Between a drone's wing and the rotor boom below it, an M6 hand bolt pulls a nylon saddle upward with 2 kN. Design the spacer that carries this clamp force through the wing's nylon end fitting. The bolt's head bears on a 13 mm circle, 27 mm above the saddle's flat seat. The seat is round, 32 mm across, with a 13.4 mm hole in its middle. The fitting offers an 11.2 mm bore, and at its lower end a flat pad 32 mm across, 3 mm above the saddle's seat. Handling the boom may twist it about its length with up to 8 N m at this bolt, and the seat must not open. Two are used per aircraft, 200 a year, outdoors.

Nylon creeps under a steady clamp, so the bolt must squeeze metal from its head down to the saddle. The post is 27 mm long for that reason.

The stem is 11 mm with a 6.6 mm bore. With its 0.5 mm chamfer, the top face has 44 mm² left, so 2 kN gives 45 MPa. That is low for 6061-T6, and a stronger alloy would gain nothing.

The flange does two jobs. It spreads the clamp over 650 mm² of nylon at about 3 MPa, and its width resists twist. A ring seat starts to open at F(D² + d²)/8D = 2,000 × (31.75² + 13.4²) / 254 = 9.4 N m, above the 8 asked. At 3 mm thick it fills the gap between the fitting's pad and the saddle's seat.

Everything is round about one axis, so it is turned from bar. The flange keeps the bar's standard 31.75 mm diameter.

The model, in build123d:

```python
"""Rear boom post."""

from types import SimpleNamespace as Sizes
from build123d import *

BOOM_X = 640
BOOM_BOLTS = [(BOOM_X, 793, 22), (BOOM_X, 906, 18)]
BOLT = Sizes(d=6, length=55, head=16, high=16, hole=6.6, key=5)  # run in by hand, then keyed to 2.5 N m, which gives 2 kN
BUSH_CHAMFER = 0.5
SADDLE_SEATS = (-13, -9)
FRONT_POST, REAR_POST = (Sizes(d=11, length=seat - foot, flange=31.75, thick=3) for (_, _, seat), foot in zip(BOOM_BOLTS, SADDLE_SEATS))
LOW = (Align.CENTER, Align.CENTER, Align.MIN)
sizes = REAR_POST
bore = BOLT.hole

with BuildPart() as bush:
    Cylinder(sizes.flange / 2, sizes.thick, align=LOW)
    Cylinder(sizes.d / 2, sizes.length, align=LOW)
    chamfer(bush.edges().sort_by(Axis.Z)[-1], BUSH_CHAMFER)
    Cylinder(bore / 2, sizes.length, align=LOW, mode=Mode.SUBTRACT)

result = bush.part
```
